Each driven wheel of a pool robot gets its torque from a toothed belt on its inner side, under water and in grit. This is the pulley on the wheel. Measure from the wheel drum's flat back, toward the robot.

- Belt: HTD 5M, 9 mm wide, running from 4 to 13 mm. The pulley needs 60 teeth.
- The small pulley has a flange at the belt's edge nearest the robot. The edge nearest the wheel is unguided.
- Drum: a central boss, 27.8 mm across and 2.5 mm high, and three pilot holes for 4.2 mm tapping screws on a 64 mm circle.
- A 20 mm bush flange on the axis must stay clear.
- The robot's side wall is at 16.5 mm.
- Peak torque 7 N m, at 40 rpm.
- Yearly need: 3,000.

At 7 N m the belt pulls with 7 / 0.0477 = 147 N, spread over some 36 teeth in mesh, so strength is no issue. Wear and swelling are. Acetal slides well and keeps its size in water, which nylon doesn't, and at this number moulded teeth are far cheaper than cut ones.

The toothed rim is 11 mm wide, 1 mm more than the belt on each side. It is hollow, with 2.6 to 2.9 mm left under the tooth grooves, so it cools evenly.

Only the wheel side has a flange, 102.5 mm across and 3 mm thick. The small pulley guards the other edge, and without a second flange the teeth leave the mould in one straight pull.

The same 3 mm disc is the mounting face. Its 28 mm hole centres on the drum's boss, and three screws carry 7 / 0.032 / 3 = 73 N each.

CAD program (CadQuery, mm):

```python
"""Wheel pulley. z points outward from the robot's middle plane: the drum's back lies at z = 144.5, and the brief's distances count down from there."""

from math import pi, radians, tan
import cadquery as cq

DRUM_BACK = 144.5
BELT_PITCH = 5
BELT_CORD = 0.57
LARGE_TEETH, PULLEY_IN, PULLEY_SCREW_R = 60, 130.5, 32
LARGE_R = LARGE_TEETH * BELT_PITCH / (2 * pi)
CLEAR_4 = 4.5

PULLEY_OUT = DRUM_BACK - 3


def narrowed(r, height, draft):
    """Radius left after height at the given draft angle."""
    return r - height * tan(radians(draft))


rim_r = LARGE_R - BELT_CORD
bore_r = LARGE_R - 5.5
flange_r = LARGE_R + 3.5
rim_height = PULLEY_OUT - PULLEY_IN

# An HTD 5M pulley rim that leaves the mould from the flange toward PULLEY_IN
pulley = (
    cq.Workplane("XZ")
    .polyline(
        [
            (14, PULLEY_OUT),
            (14, DRUM_BACK),
            (narrowed(flange_r, DRUM_BACK - PULLEY_OUT, 1), DRUM_BACK),
            (flange_r, PULLEY_OUT),
            (rim_r, PULLEY_OUT),
            (narrowed(rim_r, rim_height, 0.5), PULLEY_IN),
            (bore_r, PULLEY_IN),
            (narrowed(bore_r, rim_height, 1), PULLEY_OUT),
        ]
    )
    .close()
    .revolve(360, (0, 0, 0), (0, 1, 0))
)

groove = cq.Solid.makeCone(1.7, narrowed(1.7, rim_height, 0.5), rim_height)
grooves = (
    cq.Workplane("XY", origin=(0, 0, PULLEY_IN))
    .polarArray(rim_r - 0.6, 0, 360, LARGE_TEETH)
    .eachpoint(lambda loc: groove.moved(loc), True)
)
pulley = pulley.cut(grooves)

result = (
    pulley.faces(">Z")
    .workplane(origin=(0, 0, DRUM_BACK))
    .polarArray(PULLEY_SCREW_R, 60, 360, 3)
    .hole(CLEAR_4)
)
```
